- Turns a piston's 9.7 mm stroke into about 8 mm of radial travel at three jaws, 120° apart, both outward and inward.
- Datum: the point where the axis meets the rear plane of the jaws' grooves, gripper shut.
- Each jaw has a groove slanted 40° to the axis, nearing the axis toward the front. Square to the slope, its lips' faces lie 12.9 and 15.45 from the datum and its floor 19.05. It is 8 wide inside and 4.4 between the lips, with R0.5 at the lips' roots.
- Behind: a Ø16 guide bore with a lip seal, then the piston, seated 28.2 behind the datum on an M6 × 30 screw, 25 of it in the rod, and a 2 mm pin, 5.5 from the axis toward the first jaw.
- A cover lies 23 ahead of the datum.
- Closing pull: up to 2,275 N, shared by three jaws that tilt slightly as they grip.
- Greased sliding. Make 500 a year. It is fitted from the front, with the jaws loose.

Each lobe pulls with up to 758 N along the axis, which is 758 / sin 40° = 1,180 N on its sliding faces. These are small, so the wedge is 16MnCr5, turned and milled from bar, case-hardened, then ground.

Each lobe ends in a T-head 7.6 mm wide, with faces at 15.5 and 19 mm, which leaves 0.1 mm of play in the groove. The web is 3 mm thick. Chamfers of 0.5 mm clear the lips' root radii and leave two lands 1.1 mm wide. Over 6.4 mm of length they bear at about 84 MPa. The front part of each ledge is cut 0.1 mm deeper, so that a tilted jaw doesn't load the ledge's thin end.

A V across the rear of each lobe points the head, so it finds its way behind the jaws' lips at assembly.

The rod is Ø15.91, with a tapered end that spares the seal and a Ø15.3 run-out for the grinding wheel.

The model, in build123d:

```python
"""Wedge. Origin: the middle of the lobes' rear face."""

from math import cos, radians, sin, tan
from build123d import *

EDGE = 0.3  # broken edges and the mouths of holes
LEAD = 0.5  # lead-in chamfers
JAW_ANGLES = (0, 120, 240)  # first, second and third jaw
STROKE = 9.7
NECK_Z = 26
ROD_D, ROD_PLAY, ROD_SEAT, ROD_LEAD = 16, 0.09, 5, 1.5
RELIEF_D, RELIEF_W = 15.3, 1.5  # run-out for the wheel that grinds the rod
HUB_Z = NECK_Z - STROKE
ROD_Z = HUB_Z - ROD_SEAT
PISTON_SCREW_M = 6
ROD_THREAD = 27
KEY_D = 2
KEY_X = 5.5
KEY_DEPTH = 4
WEDGE_ANGLE, WEDGE_Z, WEDGE_H, WEDGE_D = 40, 39.5, 12.5, 45
WEDGE_HUB_D, WEDGE_FILLET = 17, 4.5
HEAD_W, WEB_W = 7.6, 3
HEAD_OUT, HEAD_IN, SHOULDER = 19, 15.5, 12.5
HOOK_R = 0.5  # radius at the roots of the wedge's ledges and the jaw's lips; the heads' edges are chamfered as much, to clear it
LEDGE_RELIEF_X, LEDGE_RELIEF = 4, 0.1  # the step's edge is stoned to a shallow ramp
CATCH_X, CATCH_DEPTH, CATCH_ANGLE = 18, 2.3, 120  # a V across each lobe's rear face points its head, so that it catches the jaw's lips
TIP_LEAD = 0.8  # chamfers on that point lead it between the groove's walls
PITCH = {2: 0.4, 2.5: 0.45, 3: 0.5, 4: 0.7, 5: 0.8, 6: 1}
CORE = {2: 1.6, 2.5: 2.05, 3: 2.5, 4: 3.3, 5: 4.2, 6: 5}
UP = (Align.CENTER, Align.CENTER, Align.MIN)
DOWN = (Align.CENTER, Align.CENTER, Align.MAX)


def polar(r, angle):
    return r * cos(radians(angle)), r * sin(radians(angle))


def front(r, angles, z):
    """Places on a face that looks toward the jaws."""
    return [Pos(*polar(r, a), z) for a in angles]


def rear(r, angles, z):
    """Places on a face that looks toward the piston."""
    return [place * Rot(180, 0, 0) for place in front(r, angles, z)]


def ramp(distance, z=0):
    """A slanted face of the wedge whose rear face lies at z; x runs down the slope."""
    return Pos(0, 0, z) * Rot(0, 90 - WEDGE_ANGLE, 0) * Pos(0, 0, distance)


def drill_depth(m, thread):
    return thread + 3 * PITCH[m]


def hole(d, depth, lead=EDGE):
    """A hole with a chamfered mouth at each current location."""
    Cylinder(d / 2, depth, align=DOWN, mode=Mode.SUBTRACT)
    if lead:
        Cone(d / 2, d / 2 + lead, lead, align=DOWN, mode=Mode.SUBTRACT)


def tapped(m, thread, depth=None, lead=EDGE / 2):
    hole(m, thread, lead)
    hole(CORE[m], depth or drill_depth(m, thread), 0)


def turned(profile):
    """Revolves (radius, height) corners about z; a third size rounds its corner."""
    with BuildSketch(Plane.XZ) as section:
        Polygon(*[corner[:2] for corner in profile], align=None)
        for r, z, radius in (corner for corner in profile if len(corner) == 3):
            fillet(section.vertices().sort_by_distance((r, z, 0))[0], radius)
    revolve(section.sketch, Axis.Z)


ROD_R, ROD_L = (ROD_D - ROD_PLAY) / 2, WEDGE_Z - ROD_Z


def head_point():
    """What is taken off the rear face of the lobe along x, to point its head."""
    half = CATCH_DEPTH * tan(radians(CATCH_ANGLE / 2))
    with BuildPart() as cut:
        with BuildSketch(Plane.XZ):
            Polygon((CATCH_X - half, 0), (CATCH_X + half, 0), (CATCH_X, CATCH_DEPTH), align=None)
        extrude(amount=HEAD_W, both=True)
        with BuildSketch(Plane.YZ.offset(CATCH_X)):
            with Locations((-HEAD_W / 2, 0), (HEAD_W / 2, 0)):
                RegularPolygon(TIP_LEAD, 4)
        extrude(amount=WEDGE_D / 2)
    return cut.part


def flank_grooves():
    """What leaves a T-head on a lobe whose slope runs along x: a groove in each flank, wider where the ledge is relieved."""
    with BuildPart() as cut:
        for end, ledge in ((WEDGE_D, HEAD_IN), (LEDGE_RELIEF_X, HEAD_IN + LEDGE_RELIEF)):
            with BuildSketch(Plane.YZ.offset(end)) as section:
                with Locations((WEB_W / 2, SHOULDER)):
                    Rectangle(WEDGE_HUB_D, ledge - SHOULDER, align=(Align.MIN, Align.MIN))
                fillet(section.vertices().sort_by_distance((WEB_W / 2, ledge, 0))[0], HOOK_R)
                with Locations((HEAD_W / 2, HEAD_IN)):
                    RegularPolygon(HOOK_R, 4)
            extrude(amount=-WEDGE_D - end)
        mirror(about=Plane.XZ)
    return cut.part


point_cut, grooves = head_point(), flank_grooves()
with BuildPart() as wedge:
    # Hub and three lobes
    with BuildSketch() as star:
        Circle(WEDGE_HUB_D / 2)
        with PolarLocations(0, len(JAW_ANGLES)):
            Rectangle(WEDGE_D, HEAD_W, align=(Align.MIN, Align.CENTER))
        fillet([v for v in star.vertices() if Vector(v).length < WEDGE_HUB_D], WEDGE_FILLET)
        Circle(WEDGE_D / 2, mode=Mode.INTERSECT)
    extrude(amount=WEDGE_H)
    # Slanted faces, the grooves that leave a T-head on each lobe, and the relief of its ledges
    for angle in JAW_ANGLES:
        with Locations(Rot(0, 0, angle) * ramp(HEAD_OUT)):
            Box(2 * WEDGE_D, WEDGE_HUB_D, WEDGE_D, align=UP, mode=Mode.SUBTRACT)
        with Locations(Rot(0, 0, angle) * ramp(0)):
            add(grooves, mode=Mode.SUBTRACT)
    with PolarLocations(0, len(JAW_ANGLES)):
        add(point_cut, mode=Mode.SUBTRACT)
    # Rod, with a lead-in for its seal
    turned([(0, 0), (0, -ROD_L), (ROD_R - LEAD, -ROD_L), (ROD_R, ROD_LEAD - ROD_L),
            (ROD_R, -RELIEF_W), (RELIEF_D / 2, -RELIEF_W), (RELIEF_D / 2, 0)])
    with Locations(*rear(0, [0], -ROD_L)):
        tapped(PISTON_SCREW_M, ROD_THREAD)
    with Locations(*rear(KEY_X, [0], -ROD_L)):
        hole(KEY_D, KEY_DEPTH)

result = wedge.part
```
